The last belt stage of a robot's wrist starts at this small toothed wheel. It drives a 64-tooth 3GT pulley at a reduction between 3.5 and 3.6, through a belt 15 mm wide.

It is pushed from below onto a steel shaft with a knurled seat of Ø8.025 until it meets a Ø21 flange on the shaft. That flange guides the belt's upper edge; a loose one, added afterwards, guides the lower edge. The wheel must turn with the shaft without slipping.

At the worst moment the shaft passes 2.25 N·m and the belt pulls 262 N, at speeds up to 1,540 rpm. It works dry and under cover. Yearly need: 4,000.

With 64 teeth on the other pulley, 18 is the only count within the ratio: 17 gives 3.76 and 19 gives 3.37.

I cut it from 18-tooth 3GT bar in 6061-T6 and turn the ends and the bore. The 16.5 mm length gives the 15 mm belt 0.75 mm each side between its flanges.

The bore is Ø8, pressed over the Ø8.025 knurl. A tooth groove bottoms at a radius of 7.1 mm, so 3.1 mm of metal remains round the bore; a set screw would have little thread there and would sit under the belt. The press carries 2.25 / 0.004 = 560 N over π × 8 × 16.5 = 415 mm², or 1.4 MPa.

The upper end, which goes on first, has a 0.5 mm lead-in. The teeth run full length to both ends, as the flanges are separate pieces.

CAD program (FreeCAD, mm):

```python
"""Pinion."""

import math
import FreeCAD as App
import Part
from FreeCAD import Vector

LEAD_IN = 0.5


def polar(radius, angles):
    return [Vector(radius * math.cos(math.radians(a)), radius * math.sin(math.radians(a)), 0) for a in angles]


def spaced(count, first=0):
    return [first + k * 360 / count for k in range(count)]


BELT_PITCH = 3
PITCH_LINE = 0.38
GROOVE_DEEP, GROOVE_R, TOOTH_EDGE = 1.14, 0.88, 0.25
SECOND_TEETH = (18, 64)
WIDE_FACE = 16.5


def tip_radius(teeth):
    return teeth * BELT_PITCH / math.tau - PITCH_LINE


PINION_SEAT = 8


def bore(d, z0, z1):
    return Part.makeCylinder(d / 2, z1 - z0, Vector(0, 0, z0))


def mouth(d, z, size=LEAD_IN):
    """The lead-in of a bore that opens upward at z."""
    return Part.makeCone(d / 2, d / 2 + size, size, Vector(0, 0, z - size))


def edge_arc(corner, start, end):
    """The rounded edge of a land, about its corner."""
    outward = (start - corner) + (end - corner)
    outward.normalize()
    return Part.Arc(start, corner + outward * TOOTH_EDGE, end).toShape()


def pulley_bar(teeth):
    """The section of 3GT pulley bar: round grooves, and lands with rounded edges."""
    tip = tip_radius(teeth)
    groove, edge, apart = tip - GROOVE_DEEP + GROOVE_R, tip - TOOTH_EDGE, GROOVE_R + TOOTH_EDGE
    half = math.degrees(math.acos((groove ** 2 + edge ** 2 - apart ** 2) / (2 * groove * edge)))
    edges = []
    for angle in spaced(teeth, 180 / teeth):
        middle, bottom = (polar(r, [angle])[0] for r in (groove, tip - GROOVE_DEEP))
        corners = polar(edge, (angle - half, angle + half))
        flanks = [middle + (corner - middle) * (GROOVE_R / apart) for corner in corners]
        before, after, land, following = polar(
            tip, (angle - half, angle + half, angle + 180 / teeth, angle - half + 360 / teeth))
        edges += [
            edge_arc(corners[0], before, flanks[0]),
            Part.Arc(flanks[0], bottom, flanks[1]).toShape(),
            edge_arc(corners[1], flanks[1], after),
            Part.Arc(after, land, following).toShape(),
        ]
    return Part.Face(Part.Wire(edges))


def toothed(teeth, face):
    """A length of pulley bar from z = 0."""
    return pulley_bar(teeth).extrude(Vector(0, 0, face))


teeth = SECOND_TEETH[0]
face = WIDE_FACE

wheel = toothed(teeth, face)
wheel = wheel.cut(bore(PINION_SEAT, 0, face))
wheel = wheel.cut(mouth(PINION_SEAT, face))

result = wheel
Part.show(result)
```
